A U-bracket straddles a small servo. One ear is driven; the other only needs to be carried, and that is this part's job. It turns freely with the bracket on the servo's rear axis.

The ear has a 7.2 mm centre hole and eight holes for M2 screws on a 10 mm circle. Its inner face lies 1.95 mm outwards from the plane nearest the servo that this part may reach; the case is 0.6 mm behind that plane, save for a 6.5 mm shoulder round the axis, which comes within 0.05 mm of it. Facing the shoulder is the head of a screw on the axis, 6 mm across and 4.15 mm outwards from the plane. At the centre it holds a plain bearing sleeve of 5.53 mm outside diameter and 4.05 mm length, which must take the end thrust itself, on both faces.

The ear puts up to 9 N across the axis. It works indoors, at up to 111 rpm. Yearly need: 3,000.

Nine newtons is little, so threads and weight decide. I turn the disc from 6061-T6 and anodise it.

The plate is 1.95 mm thick, which brings the ear to its plane and gives each M2 screw nearly five turns of thread. At 13 mm across, it leaves 0.5 mm outside the threads.

A 7 mm hub centres the ear in its 7.2 mm hole, so the screws don't have to. The hub points outwards, because there is at most 0.6 mm on the case side. It also lengthens the seat for the sleeve to 3.95 mm, so the sleeve stands 0.05 proud at each end and takes the thrust.

The seat is 5.5 mm, a 0.03 press on the sleeve, with 0.75 mm of hub wall round it. Plate and hub are turned from both ends, then the circle is drilled and tapped.

The part in build123d (millimetres):

```python
"""Rear disc. Idles on the pivot, and carries the far side of a U-bracket"""

from build123d import *

LEAD_IN = 0.2
MOUNT_THREAD = 2
DISC_D, DISC_T, DISC_HUB_D, DISC_H = 13, 1.95, 7, 3.95
DISC_CIRCLE = 10
DISC_HOLES = 8
BUSH_SEAT_D = 5.5
ON_BASE = (Align.CENTER, Align.CENTER, Align.MIN)


def disc_blank():
    with BuildPart() as disc:
        Cylinder(DISC_D / 2, DISC_T, align=ON_BASE)
        Cylinder(DISC_HUB_D / 2, DISC_H, align=ON_BASE)
        chamfer(disc.edges().group_by(Axis.Z)[-1], LEAD_IN)
        with PolarLocations(DISC_CIRCLE / 2, DISC_HOLES):
            Hole(MOUNT_THREAD / 2)
    return disc.part


with BuildPart() as disc:
    add(disc_blank())
    Hole(BUSH_SEAT_D / 2)

result = disc.part
```
